The magnet that makes one of a stepper rotor's two iron cores north and the other south. Dimensions are from the shaft's axis.

- Cores: one against each face, 25 mm outside diameter, with tooth grooves reaching in to 23.9 mm diameter. Their outside is ground with the magnet in place.
- Shaft: non-magnetic, with a knurled seat 5.2 mm across that the magnet must pass over.
- Room between the cores: up to 1.65 mm along the axis.
- Flux crosses a 0.05 mm air gap at each core, so a strong field is wanted from little length.
- The cores carry the torque to the shaft; the magnet carries none of it.
- Temperature: about 80 °C in long holding.
- Volume: 300,000 a year.

Little length and a strong field point to sintered NdFeB. I choose grade N42SH, about 1.3 T and good for 150 °C, well above the 80 °C here. A ring 1.5 mm thick fits the 1.65 mm of room.

Sintered magnet is brittle, so the shape is a plain ring without a press fit. The 5.4 mm bore slides over the 5.2 mm knurl with 0.1 mm to spare all round. The outside is 23.5 mm, which keeps it 0.2 mm below the bottoms of the tooth grooves and out of reach of the grinding wheel. That still leaves about 411 mm² of face to feed the cores.

It is pressed and sintered, and both faces are ground flat so that they seat closely against the cores. Nickel plating protects it from rust. It is magnetised along its axis only in the closed motor, so it collects no chips during assembly.

The model, in FreeCAD:

```python
"""Magnet."""

import FreeCAD as App
import Part
from FreeCAD import Vector

MAGNET_D, MAGNET_BORE, MAGNET_L = 23.5, 5.4, 1.5  # grade N42SH, 1.3 T and 150 C
outside = MAGNET_D
bore = MAGNET_BORE
length = MAGNET_L

ring = Part.makeCylinder(outside / 2, length).cut(Part.makeCylinder(bore / 2, length))

result = ring
Part.show(result)
```
